- Covers the elbow reducer on the left side of a robot's lower arm and rounds off the arm's upper end.
- Datum: the shoulder axis at mid-width; z up the arm, x forward, y to the left. The elbow axis is at z 450.
- Joint face on the casting: the plane y 86, above a ledge at z 376.
- The casting's skin at the ledge spans about x -65 to 33 and reaches about y 101. At z 450 the arm is x ±74 wide; it ends at z 524.
- Reducer under the cover: 110 mm across, centred on the elbow axis, screw heads up to y 89.
- Five M4 threads, 9 mm deep, at (x, z): (-61, 470), (0, 514), (63, 460), (-55, 392), (31, 392).
- Swings with the arm and may be knocked by hands and trays.
- Yearly need: 60.

The cover carries no load, but it has to continue a cast surface that curves both ways. Printing in PA12 gives that shape without a mould, which 60 a year would not pay for.

It is a shell with a 3 mm wall that takes up the arm's skin at the ledge, 0.3 mm above it, and swells to y 110 at the elbow axis. The inside is then at y 107, 18 mm clear of the reducer's screw heads.

Five bosses run from the joint face out to the skin, so the screws clamp solid material and the shell isn't bent. The upper three stand about 64 mm from the elbow axis; with their 6 mm radius they miss the reducer by about 3 mm. Each head sits at y 90, deep in its boss, over 4 mm of nylon. An M4 x 12 screw then has 8 mm of thread in the casting, and nothing stands out to catch a sleeve.

The part in build123d (millimetres):

```python
"""Arm cover left."""

import math
from collections import namedtuple
from functools import cache
from build123d import *

J2_TO_J3 = 450
J3_TO_WRIST = 470
DRAFT = 1
SHOULDER_HALF = 130
COVER_WALL = 3
ARM_COVER_Y = 86
ARM_COVER_Z = 376
ARM_ROWS = [(40, -68, 70, 66, 12), (70, -54, 68, 66, 16), (100, -34, 64, 63, 20), (140, -26, 59, 60, 22), (190, -30, 53, 64, 22), (260, -43, 42, 78, 22), (340, -59, 29, 94, 24), (365, -63, 29, 99, 24),
            (385, -67, 38, 103, 24), (400, -70, 53, 106, 24), (425, -73, 69, 109, 25), (450, -74, 74, 110, 25), (480, -68, 68, 110, 25), (505, -50, 50, 108, 24), (517, -31, 31, 103, 19), (522, -17, 17, 97, 12), (524, -6, 6, 92, 5)]
J4_FACE = 160
FOREARM_ROOT = J4_FACE + 2 - J3_TO_WRIST
FOREARM_ROWS = [(FOREARM_ROOT, -56, 56, 56, 52), (-290, -55, 55, 58, 44), (-260, -51, 51, 64, 30), (-225, -48, 48, 70, 22), (-190, -47, 47, 72, 20), (-100, -46, 46, 72, 20), (0, -45, 45, 72, 20),
                (16, -42, 42, 72, 20), (32, -32, 32, 70, 18), (42, -16, 16, 65, 11), (45, -5, 5, 60, 4)]
PITCH = {2.5: 0.45, 3: 0.5, 4: 0.7, 5: 0.8, 6: 1, 8: 1.25, 10: 1.5, 12: 1.75}
CLEAR = {2.5: 2.9, 3: 3.4, 4: 4.5, 5: 5.5, 6: 6.6, 8: 9, 10: 11}
X, Y, Z = Vector(1, 0, 0), Vector(0, 1, 0), Vector(0, 0, 1)
UNIT, HERE = {"X": X, "Y": Y, "Z": Z}, Location()


def sin(degrees):
    return math.sin(math.radians(degrees))


def cos(degrees):
    return math.cos(math.radians(degrees))


def tan(degrees):
    return math.tan(math.radians(degrees))


def polar(radius, angle, centre=(0, 0)):
    return centre[0] + radius * cos(angle), centre[1] + radius * sin(angle)


Corner = namedtuple("Corner", "start end centre outward angle radius")


def corner(before, at, after, radius):
    """The arc that rounds a corner."""
    before, at, after = Vector(before), Vector(at), Vector(after)
    back, ahead = (before - at).normalized(), (after - at).normalized()
    angle, inward = 180 - back.get_angle(ahead), (back + ahead).normalized()
    reach = radius * tan(angle / 2)
    return Corner(at + back * reach, at + ahead * reach, at + inward * (radius / cos(angle / 2)), -inward, angle, radius)


def outline(*points):
    """A closed sketch through (u, v) or (u, v, corner radius)."""
    spans, edges = [], []
    for k, point in enumerate(points):
        at = Vector(point[:2])
        spans.append(corner(points[k - 1][:2], at, points[(k + 1) % len(points)][:2], point[2]) if point[2:] and point[2] else Corner(at, at, at, at, 0, 0))
    for this, following in zip(spans, spans[1:] + spans[:1]):
        if this.radius:
            edges.append(Edge.make_three_point_arc(this.start, this.centre + this.outward * this.radius, this.end))
        if (following.start - this.end).length > 1e-5:
            edges.append(Edge.make_line(this.end, following.start))
    face = Face(Wire(edges))
    return face if face.normal_at().Z > 0 else -face


def rect(u0, u1, v0, v1, radius=0):
    return outline((u0, v0, radius), (u1, v0, radius), (u1, v1, radius), (u0, v1, radius))


def oval(first, r0, second, r1):
    """Two circles and the tangents between them."""
    way = Vector(second) - Vector(first)
    ahead, spread = math.degrees(math.atan2(way.Y, way.X)), math.degrees(math.acos((r0 - r1) / way.length))
    a, b = ([polar(r, ahead + turn, at) for turn in turns] for at, r, turns in ((first, r0, (spread, 180, -spread)), (second, r1, (-spread, 0, spread))))
    return Face(Wire([Edge.make_three_point_arc(*a), Edge.make_line(a[2], b[0]), Edge.make_three_point_arc(*b), Edge.make_line(b[2], a[0])]))


def level(axis, at):
    """The sketch plane across an axis: u, v are y, z across X; x, z across Y; x, y across Z."""
    return {"X": Plane.YZ.offset(at), "Y": Plane.XZ.offset(-at), "Z": Plane.XY.offset(at)}[axis].location


def turned_by(frame, way):
    return (frame * Pos(way)).position - frame.position


def pad(axis, sketch, start, end, mode=Mode.ADD, frame=HERE):
    """Extrudes a sketch along an axis from one level to another."""
    extrude([frame * level(axis, start) * face for face in sketch.faces()], amount=abs(end - start), dir=turned_by(frame, UNIT[axis] * (end - start)), mode=mode)


def keep(axis, sketch, start, end):
    pad(axis, sketch, start, end, Mode.INTERSECT)


def blend(axis, sections, mode=Mode.ADD, ruled=True):
    """Lofts through (level, sketch) pairs."""
    add(Solid.make_loft([(level(axis, at) * sketch.faces()[0]).outer_wire() for at, sketch in sections], ruled), mode=mode)


def facing(at, way):
    """A frame at a point, with z along a direction."""
    way = Vector(way).normalized()
    return Plane(at, x_dir=X if abs(way.X) < 1e-6 else Y if abs(way.Y) < 1e-6 else None, z_dir=way).location


Bore = namedtuple("Bore", "at along d depth kind")  # kind: plain, drill (never laser cut), flat (counterbore), ream (through), pin (reamed blind), tap or fine (through), or blind (tapped)


def row(axis, at, sign, points):
    """Places on a level, each with the direction in which a drill or screw goes in."""
    return [((level(axis, at) * Pos(*p)).position, UNIT[axis] * sign) for p in points]


def bores(places, diameter, depth, kind="plain"):
    return [Bore(at, along, diameter, depth, kind) for at, along in places]


def drill(holes):
    """Cuts the holes; a blind thread has three pitches of core hole and the drill's point under it."""
    tools = []
    for at, along, d, depth, kind in holes:
        profile = [(0, -0.01), (d / 2, -0.01), (d / 2, depth), (0, depth)]
        if kind == "blind":
            r, full = (d - PITCH[d]) / 2, depth + 3 * PITCH[d]
            profile[3:] = [(r, depth), (r, full), (0, full + r / tan(59))]
        elif kind == "pin":
            r = d / 2 - 0.04
            profile[2:] = [(d / 2, depth + 1), (r, depth + 1), (r, depth + 2), (0, depth + 2 + r / tan(59))]
        tools.append(facing(at, along) * Solid.revolve(Plane.XZ.location * outline(*profile), 360, Axis.Z))
    for kind in {hole.kind for hole in holes}:
        add([tool for tool, hole in zip(tools, holes) if hole.kind == kind], mode=Mode.SUBTRACT)


def smooth(rows, count):
    """Rows at even steps, on curves that pass through the given ones and never overshoot them."""
    steps = [math.hypot(b[0] - a[0], max(abs(v - u) for u, v in zip(a[1:4], b[1:4]))) for a, b in zip(rows, rows[1:])]
    rates = [[(v - u) / h for u, v in zip(a, b)] for a, b, h in zip(rows, rows[1:], steps)]
    slopes = [rates[0], *([2 * p * q / (p + q) if p * q > 0 else 0 for p, q in zip(a, b)] for a, b in zip(rates, rates[1:])), rates[-1]]
    out = []
    for i in range(count):
        s, k = i * sum(steps) / (count - 1), 0
        while k < len(steps) - 1 and s > steps[k]:
            s, k = s - steps[k], k + 1
        t, h = s / steps[k], steps[k]
        out.append([(1 + 2 * t) * (1 - t) ** 2 * a + t * (1 - t) ** 2 * h * p + t * t * (3 - 2 * t) * b + t * t * (t - 1) * h * q for a, b, p, q in zip(rows[k], rows[k + 1], slopes[k], slopes[k + 1])])
    return out


def link_section(axis, low, high, half, radius, ridge=False):
    """A rounded box whose two sides across y are slightly crowned, which gives the casting its draft; on the pattern they meet in a ridge."""
    middle, side, slope = (low + high) / 2, (high - low) / 2, 3 * DRAFT
    radius = min(radius, 0.96 * side - half * tan(slope / 2) / 2 - 1)
    straight = half - radius
    crown = min(straight * tan(slope / 2), side - radius - 0.5)
    centre = side - crown - radius * cos(slope)
    ring = [(side + 0.15 * crown * ridge, 0), (side - crown, straight + radius * sin(slope)), polar(radius, 45, (centre, straight)), (centre, half)]

    def point(k, i, j):
        u, v = middle + i * ring[k][0], j * ring[k][1]
        return (u, v) if axis == "Z" else (v, u)
    edges = []
    for i in (1, -1):
        crest = point(1, i, -i), point(0, i, i), point(1, i, i)
        edges += [Edge.make_three_point_arc(point(3, i, -i), point(2, i, -i), crest[0]), *([Edge.make_line(*crest[:2]), Edge.make_line(*crest[1:])] if ridge else [Edge.make_three_point_arc(*crest)]),
                  Edge.make_three_point_arc(point(1, i, i), point(2, i, i), point(3, i, i)), Edge.make_line(point(3, i, i), point(3, -i, i))]
    return Face(Wire(edges))


@cache
def link_body(axis, wall=0, ridge=False):
    """The lofted skin of the lower arm ("Z") or the forearm ("X"), or the room inside a wall."""
    given, centre, count = (ARM_ROWS, J2_TO_J3, 34) if axis == "Z" else (FOREARM_ROWS, 0, 26)
    rows, tip, sections = smooth(given, count), given[-1][0] - centre, []
    for k, (at, low, high, half, radius) in enumerate(rows):
        if at > centre:
            at, low, high = centre + (at - centre) * (1 - wall / tip), low * (1 - wall / tip), high * (1 - wall / tip)
        else:
            a, b = rows[max(k - 1, 0)], rows[k + 1]
            low, high = (v + s * wall * math.hypot(1, (b[i] - a[i]) / (b[0] - a[0])) for v, s, i in ((low, 1, 1), (high, -1, 2)))
        sections.append((at, link_section(axis, low, high, half - wall, max(radius - wall, 3), ridge)))
    with BuildPart() as body:
        blend(axis, sections, ruled=False)
    return body.part


ARM_COVER_SCREWS = [(-61, J2_TO_J3 + 20), (0, J2_TO_J3 + 64), (63, J2_TO_J3 + 10), (-55, 392), (31, 392)]
ARM_COVER_SEAT = ARM_COVER_Y + 4


def cover_fixings(skin, points, centre, face, head):
    """Bosses from the joint face to the skin, with sunk M4 screws."""
    with BuildPart() as bosses:
        for at in points:
            outward = Vector(at) + (Vector(at) - Vector(centre)).normalized() * 8
            pad("Y", oval(at, 6, (outward.X, outward.Y), 7), face, SHOULDER_HALF)
        add(skin, mode=Mode.INTERSECT)
    add(bosses.part)
    drill(bores(row("Y", face, 1, points), CLEAR[4], head - face) + bores(row("Y", head, 1, points), 8.5, 50, "flat"))


@cache
def make_arm_cover_left():
    with BuildPart() as cover:
        add(link_body("Z"))
        add(link_body("Z", COVER_WALL), mode=Mode.SUBTRACT)
        keep("X", rect(ARM_COVER_Y, 130, ARM_COVER_Z + 0.3, 600), -100, 100)
        cover_fixings(link_body("Z", 1), ARM_COVER_SCREWS, (0, J2_TO_J3 - 20), ARM_COVER_Y, ARM_COVER_SEAT)
    return cover.part


result = make_arm_cover_left()
```
